A plastic robot door wraps round two corners and slides upward 280 mm. It needs a stiff member inside that joins it to its guides, its belts and its lock.

Datum: door's mid-plane, at the guide carriages' centre; y forward, z up (mm).
- Carriages: faces at x ±186, M3 at y ±10, z ±7.5.
- Belt clamps: same faces, 24 high, screws (3 mm) at y -21 and -32.5.
- Door: ribs end at y 74. Eight 4 mm studs at x ±40 and ±104, z ±16, are melted over, flush. Inner corners: radius 59 about (±130, 16).
- Lock: an 8 mm bolt along y at x 0, z 8. It sinks up to 1.7 under load.
- Pulley hubs, 16 across, cross the arms' plane at y -38, z -27 with the door shut.
- Load: 57 N of drive; 500 N upward at the bolt.
- 2,400 a year.

A band of 3 mm S235 follows the door's inside and runs back along both sides to the carriages. It is cut flat by laser, rolled round the corners to an outer radius of 61 mm, then countersunk and zinc-plated. Its arms lie on carriages and belt clamps alike, so no spacers are needed.

The band is 50 mm high, which spreads the studs over two rows. Each stud hole is 4.2 mm, with a 90 degree countersink to 7 mm at the back, so the melted head ends flush. Behind the carriages the arms narrow to 24 mm, the height of the clamps, and pass 7 mm above the pulley hubs.

The bolt's hole is 13 mm and sits 1 mm low. That leaves 3.5 mm of play downward and 1.5 mm upward, so a sunken lock still enters. In so wide a hole the 8 mm bolt touches along a line only. At 500 N the edge yields until a strip of at most 0.7 × 3 mm carries the bolt at 235 MPa. That is a dent of less than 0.01 mm, and the hole holds.

The model, in build123d:

```python
"""Lower yoke, in the robot's axes: y points to the rear, and the brief's datum lies at (0, -148, 612)."""

import math
from build123d import *

SIDES = (1, -1)  # right, left
UP = (0, 0, 1)
FRONT = (0, -1, 0)
REAR = (0, 1, 0)
FAR = 400  # beyond the outline on every side
CORNER_Y = 166
CORNER_R = 72
WALL = 3  # of all mouldings
JAMB_Y = -168
SLOT_Z = 323
DOOR_STEPS = {"lower": (10, 2), "upper": (0, 0)}  # each door's inset from the outline, and how much further back it stands
POST = 20
POST_X = 183
SIDE_X = POST_X - POST / 2  # outer face of the drive plates
DOOR_TRAVEL = 280
YOKE_T, YOKE_H, YOKE_R, YOKE_GAP, SPACER_T = 3, 50, {"lower": 61, "upper": 66}, 1, 8
STAKES = [(x, z) for x in (-104, -40, 40, 104) for z in (-16, 16)]
STAKE_HOLE = 4.2
STAKE_HEAD = 7
RAIL_H = 13
CARRIAGE_HOLES = (15, 20)
BELT_PITCH = 3
PULLEY_TEETH = 24
PITCH_R = PULLEY_TEETH * BELT_PITCH / (2 * math.pi)
RAIL_AHEAD, CLAMP_AWAY = 38, 27  # rail ahead of its shaft; belt clamp from its shaft when shut
BELT_CLAMP_L = 24
BELT_CLAMP_HOLES = (-5.5, 6)
DOORS = {"lower": (-110, 585, 1), "upper": (-42, 624, -1)}  # shaft y, shaft z, the way it opens
UPPER_YOKE_Z = SLOT_Z + 2 + DOOR_TRAVEL + YOKE_H / 2
LOCK_Z = 620
STRIKE_D, STRIKE_DROP = 13, 1  # the bolt's hole in each yoke lies low, since the lock sinks with the laden shelf
CLEAR = {3: 3.4, 4: 4.5, 5: 5.5, 6: 6.6, 10: 10.5}


def grid(size, centre=(0, 0)):
    return [(centre[0] + i * size[0] / 2, centre[1] + j * size[1] / 2) for j in SIDES for i in SIDES]


def across(points, xs=(-FAR, FAR)):
    """A side view (y, z), drawn out from one x to another."""
    return Solid.extrude(Face(Wire.make_polygon([(xs[0], y, z) for y, z in points])), (xs[1] - xs[0], 0, 0))


def peg(point, way, d, length, taper=0):
    """A pin, boss or hole from point along way; with a taper it widens along way."""
    plane = Plane(point, z_dir=way)
    if taper:
        return Solid.make_cone(d / 2, d / 2 + length * math.tan(math.radians(taper)), length, plane)
    return Solid.make_cylinder(d / 2, length, plane)


def drill(points, way, d, depth=20):
    """Holes through a sheet, centred on its face."""
    add([peg(Vector(p) - Vector(way) * depth / 2, way, d, depth) for p in points], mode=Mode.SUBTRACT)


def strip(plane, points, t, r):
    """The section of a bent strip whose middle line runs through points; r: the inner radius."""
    with BuildSketch(plane) as section:
        with BuildLine():
            FilletPolyline(*points, radius=r + t / 2)
        trace(line_width=t)
    return section.sketch


def door_place(door):
    """y of its rails, and z of its carriages when shut."""
    y, z, way = DOORS[door]
    return y - RAIL_AHEAD, z + way * CLAMP_AWAY


def yoke_place(door):
    """Outer faces of the yoke's arms (x) and of its front (y), and its height."""
    upper = door == "upper"
    return SIDE_X + RAIL_H + upper * SPACER_T + YOKE_T, sum(DOOR_STEPS[door]) + WALL + YOKE_GAP - CORNER_Y - CORNER_R, UPPER_YOKE_Z if upper else door_place(door)[1]


def stake_points(door, deep):
    """On the yoke's front face, or deep behind it."""
    arm, face, z = yoke_place(door)
    return [(x, face + deep, z + v) for x, v in STAKES]


def stake_head(point, d):
    """The cone of a countersink of 90 degrees in the yoke's inner face, down to the diameter d."""
    return peg(point, FRONT, STAKE_HEAD, (STAKE_HEAD - d) / 2, -45)


def bolt_way(d, y0, y1, drop=0):
    """The room of the lock's bolt.."""
    return peg((0, y0, LOCK_Z - drop), REAR, d, y1 - y0)


def arm_holes(door):
    """(y, z) of the four screws into a carriage and the two into a belt clamp."""
    y, z = door_place(door)
    return grid(CARRIAGE_HOLES[::-1], (y, z)) + [(DOORS[door][0] - PITCH_R + v, z) for v in BELT_CLAMP_HOLES]


door = "lower"

arm, face, z = yoke_place(door)
rail, at = door_place(door)
x, y, tail = arm - YOKE_T / 2, face + YOKE_T / 2, DOORS[door][0] + 1
z0, z1, half = z - YOKE_H / 2, z + YOKE_H / 2, BELT_CLAMP_L / 2
if door == "lower":
    outline = [(-FAR, z0), (rail + 14, z0), (rail + 22, at - half), (tail, at - half), (tail, at + half), (rail + 22, at + half), (rail + 14, z1), (-FAR, z1)]
else:
    outline = [(-FAR, z0), (JAMB_Y + 14, z0), (rail - 30, at - 15), (tail, at - 15), (tail, at + 15), (rail - 20, z1), (-FAR, z1)]
with BuildPart() as band:
    extrude(strip(Plane.XY.offset(z - YOKE_H * 2), [(-x, 0), (-x, y), (x, y), (x, 0)], YOKE_T, YOKE_R[door] - YOKE_T), amount=4 * YOKE_H, dir=UP)
    add(across(outline), mode=Mode.INTERSECT)
    drill([(s * x, *p) for s in SIDES for p in arm_holes(door)], (1, 0, 0), CLEAR[3])
    drill(stake_points(door, 0), REAR, STAKE_HOLE)
    add(bolt_way(STRIKE_D, face, face + YOKE_T, STRIKE_DROP), mode=Mode.SUBTRACT)
    add([stake_head(p, STAKE_HOLE) for p in stake_points(door, YOKE_T)], mode=Mode.SUBTRACT)

result = band.part
```
